This layer insulates the live side of a flat oven heater, at up to 220 V to earth, from the earthed steel plate, 280 × 130 mm, that clamps it to the chamber; four heaters in each of 600 ovens make 2400 a year. From the heater's centre, the ribbon's turns reach 115 mm lengthwise and 58.4 mm across, and its flat end tabs reach 134 and 59 mm; terminal posts with 5.5 mm flanges rise from the tabs at 126 mm lengthwise and ±12 mm across, through 14.5 mm holes in the plate that are filled by ceramic spigots, and fixing studs in ceramic bushes of 10 mm diameter pass at ±85 and ±30 mm. The heater may reach 320 °C, and the stack is pressed flat, with nothing sliding.

The layer must insulate at 320 °C while squeezed between ribbon and steel, which rules out plastic film. Mica sheet stands it, and at about 20 kV/mm a thickness of 0.5 mm gives some 10 kV against 220 V.

What matters more is the path round the edges. The sheet is as large as the plate, 280 × 130 mm, so it reaches 6 mm past the tabs and 6.6 mm past the ribbon's long sides before live metal could find the plate.

The four stud holes are 10.5 mm, a close fit on the 10 mm bushes, because these locate the sheet. The two post holes are only 6.5 mm, enough for the 5.5 mm flanges. Under the plate's 14.5 mm holes the mica thus runs 4 mm further in, and the ceramic spigots press on it.

The outline is flat with 3 mm corners, so one stroke of a simple die cuts sheet and holes together.

The model, in OpenSCAD:

```openscad
// Outer mica.

$fn = 96;

HEATER_LENGTH = 280;
HEATER_WIDTH = 130;
HEATER_STUDS = [85, 30];
MICA = 0.5;
STUD_BUSH = 10;
MICA_HOLE = STUD_BUSH + 0.5;
WINDING_LENGTH = 230;
CARD_TOOTH = 3;
TAB_WIDTH = 16;
POST_X = WINDING_LENGTH / 2 + CARD_TOOTH + TAB_WIDTH / 2;
POST_Y = 12;
POST_FLANGE = 5.5;
POSTS = [[POST_X, -POST_Y], [POST_X, POST_Y]];
CORNER_RADIUS = 3;

function corners(x, y) = [[-x, -y], [x, -y], [-x, y], [x, y]];

module holes(diameter, at) {
    for (p = at)
        translate(p)
            circle(d = diameter);
}

module rounded_rectangle(width, height, radius) {
    offset(r = radius)
        square([width - 2 * radius, height - 2 * radius], center = true);
}

module mica_sheet() {
    difference() {
        rounded_rectangle(HEATER_LENGTH, HEATER_WIDTH, CORNER_RADIUS);
        holes(MICA_HOLE, corners(HEATER_STUDS[0], HEATER_STUDS[1]));
    }
}

linear_extrude(height = MICA)
    difference() {
        mica_sheet();
        holes(POST_FLANGE + 1, POSTS);
    }
```
